- One pole of an encoder socket: it joins the cable's plug to a thin wire inside the motor.
- Datum: the floor of the socket's mouth, z toward the plug.
- Plug: its clips take round pins of 0.8 mm at 2 mm pitch, with tips at z = 3.5.
- Socket: plastic, moulded round the pin; the floor is 1.44 mm thick.
- Wire: 0.6 mm over its insulation, soldered on behind the floor, where a passage gives 10 mm of depth.
- The plug pushes and pulls the pin at every motor swap; it may not shift in the plastic.
- 5 V at 0.1 A and fast data signals, so contact resistance must stay low for years.
- 240,000 a year.

With so small a current the contact surface matters more than the section, so the pin is gilded brass C260. The clip sets its 0.8 mm.

Smooth wire would slide in the moulding, so I upset a collar, 1.2 mm across and 0.5 mm long, in the middle of the floor's thickness. Plastic then blocks it both ways, with 0.5 mm in front and 0.44 mm behind. The collar takes 1.1 mm of wire, or 1.4 diameters, which heads in a single blow. Turning the pin would cut more than half of a 1.2 mm bar into chips. Between collars 0.8 mm of plastic remains.

In front of the collar the pin is 4 mm long, and its last 0.5 mm tapers to 0.4 mm to find the clip. Behind it a 2.6 mm tail leaves over 2 mm clear of the plastic for soldering the wire.

The model, in build123d:

```python
"""Signal pin. The origin lies in the collar's front face, 0.5 mm behind the floor of the socket's mouth; z points toward the plug."""

from build123d import *

PIN_D = 0.8
PIN_COLLAR_D = 1.2
PIN_COLLAR_H = 0.5
PIN_UP = 4
PIN_TAIL = 2.6


def half_section(points, rounds=()):
    """A face to revolve about Z, from (radius, z) corners; rounds: (corner's number, radius)."""
    with BuildSketch(Plane.XZ) as section:
        with BuildLine():
            Polyline(*points, close=True)
        make_face()
        for k, radius in rounds:
            fillet(section.vertices().sort_by_distance((*points[k], 0))[0], radius)
    return section.sketch


def pin_outline():
    """(radius, z) corners from the tail to the tip; the collar's face lies at z = 0."""
    r, collar = PIN_D / 2, PIN_COLLAR_D / 2
    return [(0, -PIN_COLLAR_H - PIN_TAIL), (r, -PIN_COLLAR_H - PIN_TAIL), (r, -PIN_COLLAR_H), (collar, -PIN_COLLAR_H), (collar, 0), (r, 0), (r, PIN_UP - 0.5), (r - 0.2, PIN_UP), (0, PIN_UP)]


with BuildPart() as pin:
    revolve(half_section(pin_outline()), Axis.Z)

result = pin.part
```
